A robot vacuum cleaner rolls on two rubber-tyred wheels; this is the hub between tyre and axle, 200,000 a year. Measured from the middle of the wheel's inner face, z outboard, the steel axle is 4 mm thick up to z 6.4, then 3 mm thick to z 14, knurled from 6.9 to 13.5. A bearing bush with a 12 mm flange ends at z 1.5, and the hub must keep it in its seat. The tyre is 16 mm wide and 60 mm outside, its bore measures 49 mm before fitting, and at z 8 it has four pockets, each 5 mm along the rim, 3 mm wide and 1.3 mm deep. The drive gives up to 0.3 N m, and a person treading on the robot puts 270 N on the wheel.

The tyre has to be driven and kept from walking off, so four keys in the middle plane, 0.8 mm high, engage its pockets. At 0.3 N m each takes 3 N. The mould parts in that same plane, so the keys need no slides and the rim tapers slightly to both sides. The rim is 50 mm across and stretches the 49 mm tyre by 2%.

I mould the hub in ABS as a cup: an outer web of 1.8 mm, a rim of 1.7 to 2 mm and six thin spokes to a 7 mm boss. It is open toward the robot, so the outside is smooth.

The boss reaches over the 4 mm part of the axle and grips the knurled 3 mm end with a 2.96 mm bore, 8 mm deep. The tyre's middle plane at z 8 lies within this supported length, so the load doesn't lever the hub off. The boss ends at z 1.8, 0.3 mm from the bush, and so keeps it in.

The model, in CadQuery:

```python
"""Wheel hub. Its origin is the middle of its inner face."""

import math
import cadquery as cq

DRAFT = 1
RIB_DRAFT = 0.6
RIB_COVE = 0.5
WHEEL_W = 16
WHEEL_Y = 105
RIM_R = 25
CASE_Y = 76
AXLE_D = 4
AXLE_SEAT_D = 3
AXLE_STEPS = (3.8, 27.4)
HUB_SEAT = 8
OUTER_BUSH = (4, 8, 2, 12, 2)
OUTER_BUSH_Z = 20.5
TYRE_KEYS, TYRE_KEY = 4, (0.8, 5, 3)  # height, length and width of the keys that drive the tyre and keep it on


def slope(angle):
    return math.tan(math.radians(angle))


WHEEL_Z = WHEEL_Y - WHEEL_W / 2 - CASE_Y  # the wheel's inner face, from the motor's face


def ribs(count, x0, x1, width, high, draft=RIB_DRAFT):
    """A ring of drafted blocks, rising from z = 0 to their tips, where they have the given sizes."""
    grow = 2 * high * slope(draft)
    return (
        cq.Workplane("XY")
        .polarArray((x0 + x1) / 2, 0, 360, count)
        .rect(x1 - x0 + grow, width + grow)
        .extrude(high, taper=draft)
    )


def turned(points):
    """A profile of (radius, z) points, turned about the axle."""
    return cq.Workplane("XZ").polyline(points).close().revolve(360, (0, 0), (0, 1))


web, middle, end = WHEEL_W - 1.8, WHEEL_W / 2, OUTER_BUSH_Z + OUTER_BUSH[4] + 0.3 - WHEEL_Z
shoulder = AXLE_STEPS[1] - WHEEL_Z

# between rim, web, boss and spokes
room_r = RIM_R - 4.1 / 2
boss_r = (AXLE_D + 3) / 2
room = turned([
    (0, 0),
    (room_r + web * slope(DRAFT), 0),
    (room_r, web),
    (boss_r + (web - end) * slope(RIB_DRAFT), web),
    (boss_r, end),
    (0, end),
])
spokes = ribs(6, 3, RIM_R - 1.5, 1, web - 3).mirror("XY").translate((0, 0, web))
room = room.cut(spokes)
room = room.edges().filter(lambda edge: edge.Center().z > middle).fillet(RIB_COVE)

# rim, drafted both ways from the wheel's middle plane
hub_r = RIM_R - 0.1
hub = turned([
    (0, 0),
    (hub_r, 0),
    (hub_r + middle * slope(RIB_DRAFT), middle),
    (hub_r, WHEEL_W),
    (0, WHEEL_W),
])
high, length, width = TYRE_KEY
keys = ribs(TYRE_KEYS, RIM_R - 1.4, RIM_R + high, length, width / 2, DRAFT)
for half in (keys, keys.mirror("XY")):
    hub = hub.union(half.translate((0, 0, middle)))

# axle hole, with a lead-in at the mouth of its seat
axle_r = (AXLE_D + 0.02) / 2
seat_r = (AXLE_SEAT_D - 0.04) / 2
lead = 0.2
bore = turned([
    (0, end),
    (axle_r + (shoulder - end) * slope(RIB_DRAFT), end),
    (axle_r, shoulder),
    (seat_r + lead, shoulder),
    (seat_r, shoulder + lead),
    (seat_r, shoulder + HUB_SEAT),
    (0, shoulder + HUB_SEAT),
])

result = hub.cut(room).cut(bore)
```
